Each end of a servo motor's rotor needs a place where up to 100 g mm of unbalance can be corrected after the magnets are on, without harm to the magnetic parts; two a motor make 6,000 a year. The ring sits on a 36.06 mm steel shaft seat, in the 4 mm between the core's end and the end of the seat, next to magnets whose flat backs lie 28.5 mm from the axis. The finished rotor turns at 3,000 rpm and 120 °C and has to pass through a 68 mm bore.

Steel here would short the magnets' flux at the core's end, so the ring is brass. C360 is dense, and it turns and drills cleanly.

The ring is plain: 36 mm bore, 63 mm outside and 4 mm thick, with 0.5 mm chamfers. The 0.06 mm press fit holds it on the shaft. Brass grows more than steel, and at 120 °C about 0.03 mm is left.

Unbalance is corrected by drilling the face with a flat-ended drill, to a stop. An ordinary 6 mm drill has a point 1.1 to 1.8 mm long, which at full depth would go through the 1 mm left under the hole and into the core. A flat-bottomed 6 mm hole, 3 mm deep and 26 mm from the axis, takes out 0.72 g, or 19 g mm, so six holes side by side, 1 mm apart, just cover the 100 g mm. The outside reaches past the magnets' backs and stops them endwise, and it stays 2.5 mm a side inside the bore that the rotor passes.

The part in CadQuery (millimetres):

```python
"""Balance ring."""

import cadquery as cq

LEAD_IN = 0.5
CORE_BORE = 36
BALANCE_D, BALANCE_T = 63, 4

result = (
    cq.Workplane("XY")
    .circle(BALANCE_D / 2)
    .circle(CORE_BORE / 2)
    .extrude(BALANCE_T)
    .edges("%CIRCLE")
    .chamfer(LEAD_IN)
)
```
